A drone's spray lance bends down 16° near its front, and there its 8 mm steel water pipe needs a stiff cover that continues the lance's 22 mm outline. This is the cover's right side; 60 a year. The datum is the front end of the straight lance tube, 20 mm inside. The pipe's bend has its corner 91 mm ahead and a radius of 40 mm. A clamp grips the cover from 0 to 25 mm and, when opened, lets cover and pipe roll together to aim the jet. A nut 24 mm across begins 40 mm past the corner. The pipe has wide fittings at its front before the cover goes on, one of them butt-welded to it 38 mm past the corner, and carries water at up to 60 °C. The jet's proof load bends the cover with 1.8 N m at the datum.

A one-piece cover wouldn't pass over the bend and the fittings, so it is split along the plane of the bend and this half is bonded to its partner round the pipe. Printing in PA12 gives the curve without a mould.

- A spigot 19.7 mm across reaches 20 mm back into the lance tube. It turns there and shares the 1.8 N m with the clamp.
- Under the clamp the cover is solid round an 8.3 mm pipe hole, so the jaws can't crush it.
- Ahead of that it is hollow, with a 2.5 mm wall, to save weight far out on the lance.
- The last 10 mm closes on the pipe again and centres it. It stops 0.3 mm short of the nut, which can then turn freely. From 34 mm past the corner to the front end its hole is 10 mm wide, to clear the pipe's weld: a bead stands about 0.5 mm proud, and an 8.3 mm hole would leave only 0.15 mm a side, so the halves wouldn't close. The 4 mm behind that keeps to 8.3 mm and centres the pipe. The left half's designer is asked for the same 10 mm hole, over the same length.

The part in CadQuery (millimetres):

```python
"""Right shroud. z runs forward along the lance, with the datum (the lance tube's front end) at z = 409; -y is down and -x is right."""

from math import cos, radians, sin, tan
import cadquery as cq

LANCE_TUBE, LANCE_S, BEND_S, BEND, BEND_R = (22, 20), (-6, 409), 500, 16, 40
LINER = (8, 1.5)
COLLAR_S = (400, 434)
SHROUD_SPIGOT = 20
NUT_S = (40, 62)
NUT_PLAY = 0.3

BENT = cq.Plane((0, 0, BEND_S), (1, 0, 0), (0, -sin(radians(BEND)), cos(radians(BEND))))
BEND_REACH = BEND_R * tan(radians(BEND / 2))
LINER_CLEAR = LINER[0] + 0.3
WELD_ROOM = (10, 34)      # clears the bead of the pipe's weld, 38 past the corner: the hole's size, and where it begins


def rod(plane, d, z0, z1):
    return cq.Workplane(plane).workplane(offset=z0).circle(d / 2).extrude(z1 - z0)


def bent(d, start, end):
    """A round length that follows the lance through its bend."""
    bend_start = BEND_S - BEND_REACH
    elbow = (
        cq.Workplane("XY", origin=(0, 0, bend_start))
        .circle(d / 2)
        .revolve(BEND, (0, -BEND_R), (1, -BEND_R))
    )
    return rod(cq.Plane.XY(), d, start, bend_start).union(elbow).union(rod(BENT, d, BEND_REACH, end))


def make_right_shroud():
    start, end = LANCE_S[1] - SHROUD_SPIGOT, NUT_S[0] - NUT_PLAY
    right_half = cq.Workplane("YZ").rect(100, 1400).extrude(-LANCE_TUBE[0])
    return (
        bent(LANCE_TUBE[0], LANCE_S[1], end)
        .union(rod(cq.Plane.XY(), LANCE_TUBE[1] - 0.3, start, LANCE_S[1]))
        .cut(rod(BENT, LINER_CLEAR, NUT_S[0] - 12, end))
        .cut(rod(BENT, *WELD_ROOM, end))
        .cut(bent(LANCE_TUBE[0] - 5, COLLAR_S[1], NUT_S[0] - 10))
        .cut(rod(cq.Plane.XY(), LINER_CLEAR, start, COLLAR_S[1]))
        .intersect(right_half)
    )


result = make_right_shroud()
```
